Each of the two blade wheels on a band saw is carried by a 10 mm steel plate beside the frame. The blade pulls each wheel toward the frame's middle with 13 kN, 48 mm in front of the plate's rear face. This part stiffens the plate from behind.

Distances are from the plate's inner edge, where the frame begins. In front, two flat bars, 30 mm wide and 12 mm thick, run from 0 to 490 mm, one 120 mm above the wheel's axis and one 120 mm below. One of these parts belongs behind each bar. On the left, a bridge with ends 38 mm deep joins the pair between 435 and 460 mm. The tension screw presses it toward the frame with 13 kN, 60 mm behind the plate. On the right, a gearbox leaves 61 mm free behind the plate.

Four for each saw, 1600 a year.

Bending is the load. It is worst between the tension screw's bridge and the wheel, where the 13 kN press 60 mm behind the plate. Steel resists that best far from the plate, so the rib stands on edge.

- **44 mm deep, 12 mm thick:** bar and rib then work 38 mm apart, centre to centre. The bar's centre lies 16 mm in front of the plate's rear face. Even if the plate took no share, each of the two ribs would carry 13 x (60 + 16) / 38 / 2 = 13 kN, a mean of 25 MPa on 528 mm². The gearbox still has 17 mm of air.
- **490 mm long:** it runs the whole length of the bar in front, so the two work as a pair.
- **Full depth out to 460 mm:** the tension bridge's 38 mm ends land on solid rib, with 6 mm over for the weld.
- **Tapered ends, 20 mm inside and 10 mm outside:** the force runs out into the plate gradually.

S235 plate, laser-cut, welds easily to the frame and is painted with it. The shape is flat, so it fits left and right.

CAD program (build123d, mm):

```python
"""Rear rib, drawn for the right wheel.

x counts from the saw's middle: the plate's inner edge, the brief's zero, is at x = 405.
z = 0 is the plate's rear face, and the rib stands behind it, toward -z.
"""

from build123d import *

RIGHT = (1, 0, 0)
BACK = (0, 1, 0)
UP = (0, 0, 1)
PLATE = 10
BEAM_HALF = 395
HOUSING_BAR = (490, 30, 12)
FRAME_HALF = BEAM_HALF + PLATE
REAR_RIB = 12
REAR_RIB_DEEP = 44
RIB_END = FRAME_HALF + HOUSING_BAR[0]
LUG_X = -865


def about(middle, size):
    return middle - size / 2, middle + size / 2


def outlined(plane, outline):
    """A sketch of corners (u, v) or (u, v, radius)."""
    with BuildSketch(plane) as sketch:
        Polygon(*[corner[:2] for corner in outline], align=None)
        for u, v, radius in [corner for corner in outline if len(corner) == 3]:
            fillet(sketch.vertices().sort_by_distance((u, v, 0))[0], radius)
    return sketch.sketch


def across(axis, level):
    return {"x": (Plane.YZ.offset(level), RIGHT), "y": (Plane.XZ.offset(-level), BACK), "z": (Plane.XY.offset(level), UP)}[axis]


def slab(axis, outline, span, mode=Mode.ADD):
    """An outline, seen along the axis and extruded over the span."""
    plane, way = across(axis, span[0])
    extrude(outlined(plane, outline), span[1] - span[0], dir=way, mode=mode)


with BuildPart() as piece:
    slab("y", [(FRAME_HALF, 0), (RIB_END, 0), (RIB_END, -10), (-LUG_X, -REAR_RIB_DEEP), (FRAME_HALF + 50, -REAR_RIB_DEEP), (FRAME_HALF, -20)], about(0, REAR_RIB))

result = piece.part
```
